Our 12 V solenoid coil needs a former for 650 turns of wire, 0.66 mm over the enamel, in ten layers. z is measured from the coil's inner end.

It lies between two steel plates, at z = 4 and z = 50, in a steel case with a 40 mm bore. A 22 mm tube must slide freely through it. Two contact pins, 2 mm thick and parallel to the axis, stand at x = ±4.8, y = 32. The bobbin has to hold them while the wire's ends are wrapped on and welded. The case is open there, 24 mm wide, from z = 0 to 27.

Afterwards hot plastic is moulded round everything, including the gap to the case. In service the winding reaches about 120 °C. The start of the wire must get out past the layers above it without being pinched. The yearly need is 3,000.

PPS with 40% glass stands the 120 °C winding and the second moulding. The part is injection moulded, with slides between the flanges.

The barrel is 24.7 mm and the winding space 42.9 mm long at its foot and 43.2 at the rim: 65 turns take 42.9. The flanges are 37.5 mm across, which leaves 1.25 mm to the case for the plastic. Their roots have a 0.6 mm radius, which keeps the first layer's end turns 0.27 mm off the flanges, so that layer takes only 64. The next nests on it and takes 65, and so on: ten layers hold 645 turns, not 650. The last five must go on top, in an eleventh layer, which nested reaches 6.38 mm up the 6.4 mm flanges.

The bore tapers from 22.95 mm at both ends to 22.5 in the middle, so it releases from two cores and still clears the tube.

On the inner flange, 1.8 mm thick, a 1.1 mm tab and two arms reach out to the pins. Bosses 4.2 mm across grip each pin over 3.9 mm, in holes 0.02 mm tight. Two slots 0.7 mm deep take the 0.66 mm wire below the flange's surface, so the layers don't press on it. The slots run right in to the barrel: if they stopped 1 mm short, the start of the wire would lie on the flange's face in that last millimetre, where the second layer would pinch it. They cut through the full height of the root radius and 0.05 mm into the barrel, so no sharp lip is left over the wire. A flat 18 mm from the axis takes the gate inside the round outline.

The model, in build123d:

```python
"""Bobbin."""

from build123d import *

PIN_PRESS = 0.02
COIL_L = 54
CONTACT_X = 4.8
CONTACT_Y = 32
PLATE_T = 4
BOBBIN_BORE, BOBBIN_D, BOBBIN_R, GATE_FLAT, WINDING_D, WINDING_Z, LEAD_W, WRAP_D, WRAP_H = 22.5, 24.7, 0.6, 18, 37.5, (5.8, 49), 1, 3.4, 2
TAB_W, TAB_Y, TAB_Z, TERMINAL_D, TERMINAL_L = 16, 25, 5.1, 4.2, 2.8  # on the bobbin's inner flange, flush with the floor of its slots
CONTACT_D = 2
DOWN = (Align.CENTER, Align.CENTER, Align.MAX)
CUT = Mode.SUBTRACT


def turned(profile):
    """A solid of revolution about Z through (diameter, z) points."""
    with BuildPart() as part:
        with BuildSketch(Plane.XZ):
            Polygon(*[(d / 2, z) for d, z in profile], align=None)
        revolve(axis=Axis.Z)
    return part.part


def ring(outer, bore, length, z=0):
    return turned([(bore, z), (outer, z), (outer, z + length), (bore, z + length)])


def neck_roots(spool, neck):
    return [edge for edge in spool.edges().filter_by(GeomType.CIRCLE) if abs(2 * edge.radius - neck) < 0.01]


def both_contacts(y=0, z=0):
    return Locations((-CONTACT_X, y, z), (CONTACT_X, y, z))


def make_winding():
    """The room that the wire fills: its ends run up two slots in the flange and are wrapped round the contacts."""
    low, high = WINDING_Z
    with BuildPart() as winding:
        add(turned([(WINDING_D, low), (WINDING_D, high), (BOBBIN_D, high - 0.15), (BOBBIN_D, low + 0.15)]))
        fillet(neck_roots(winding, BOBBIN_D), BOBBIN_R)
        with BuildSketch(Plane.XY.offset(TAB_Z)):
            with both_contacts():
                Trapezoid(LEAD_W + 0.8, CONTACT_Y - 1.3, 90.75, align=(Align.CENTER, Align.MIN))
            Circle(BOBBIN_D / 2 - 0.05, mode=CUT)  # the slots run just into the barrel
        extrude(amount=LEAD_W + BOBBIN_R)  # and through the whole root radius, which leaves no lip over the wire
        with both_contacts(CONTACT_Y, TAB_Z):
            add(ring(WRAP_D, CONTACT_D, WRAP_H))
    return winding.part


BOBBIN_CORE = [(BOBBIN_BORE + 0.45, PLATE_T), (BOBBIN_BORE, COIL_L / 2), (BOBBIN_BORE + 0.45, COIL_L - PLATE_T)]

with BuildPart() as bobbin:
    add(turned([*BOBBIN_CORE, (WINDING_D, COIL_L - PLATE_T), (WINDING_D, PLATE_T)]))
    split(bisect_by=Plane.XZ.offset(GATE_FLAT), keep=Keep.BOTTOM)
    with BuildSketch(Plane.XY.offset(PLATE_T)):  # two arms reach out to the contacts
        Rectangle(TAB_W, TAB_Y, align=(Align.CENTER, Align.MIN))
        with both_contacts(CONTACT_Y):
            Circle(TERMINAL_D / 2)
            Rectangle(TERMINAL_D, CONTACT_Y, align=(Align.CENTER, Align.MAX))
        Circle(BOBBIN_D / 2, mode=CUT)
    extrude(amount=TAB_Z - PLATE_T)
    with both_contacts(CONTACT_Y, PLATE_T):  # the contacts are pressed through these bosses
        Cylinder(TERMINAL_D / 2, TERMINAL_L, align=DOWN)
        Hole((CONTACT_D - PIN_PRESS) / 2)
    add(make_winding(), mode=CUT)

result = bobbin.part
```
